A robot's forearm has two side walls, 58 mm apart over their outer faces, and needs closing at front and rear so that it bends as a box. Measured down from the elbow axis, the inner wall runs the whole way to 212 mm and the outer one only from 96 mm, because a motor's encoder stays open above it. Both walls are 6 mm thick, the inner one 13 mm down to 58 mm, and they end in edges 24.5 mm ahead of and behind the axis. The elbow's drive can put 54 N m into the forearm at its peak. A clip for seven cables must screw on in the middle at 118 mm. Four closures a year, two for each arm, for use indoors.

In bending, these two plates are the flanges of the box. Their middles lie 53 mm apart, so the peak of 54 N m puts about 1.0 kN in each. At 4 mm thick and 58 wide, less two screw holes, that is only 5 MPa. The thickness comes from the cable clip instead: its M4 thread needs about 4 mm.

Each skin is 170 mm long and starts 42 mm below the elbow. The inner wall alone carries the forearm's upper end, so that side gets five M3 screws, two of them above the outer wall's top, to bring the load over early. The other side gets three.

A flat rectangle of 7075 with plain holes and one thread is quickly milled, and the same piece fits front and rear on both arms.

CAD program (CadQuery, mm):

```python
"""Forearm skin. z = 0 is the elbow axis, with z up; x = 0 is the middle of the plate's thickness, and the inner wall lies toward -y."""

import cadquery as cq

CLEARANCE = 3.4  # M3
FOREARM_HALF, FOREARM_SIDE, FOREARM_SKIN = 29, 6, 4
FOREARM_TOP = -42
FOREARM_END = -212
SKIN_SCREWS = {-1: (-48, -76, -104, -135, -194), 1: (-104, -135, -194)}  # into the inner wall, and into the outer one
CLIP_Z = -118
CLIP_THREAD = 4

screws = [(s * (FOREARM_HALF - FOREARM_SIDE / 2), z) for s, row in SKIN_SCREWS.items() for z in row]

skin = (
    cq.Workplane("XY", origin=(0, 0, FOREARM_END))
    .box(FOREARM_SKIN, 2 * FOREARM_HALF, FOREARM_TOP - FOREARM_END, centered=(True, True, False))
    .faces(">X")
    .workplane(origin=(0, 0, 0))
    .pushPoints(screws)
    .hole(CLEARANCE)
    .pushPoints([(0, CLIP_Z)])
    .hole(CLIP_THREAD)
)

result = skin
```
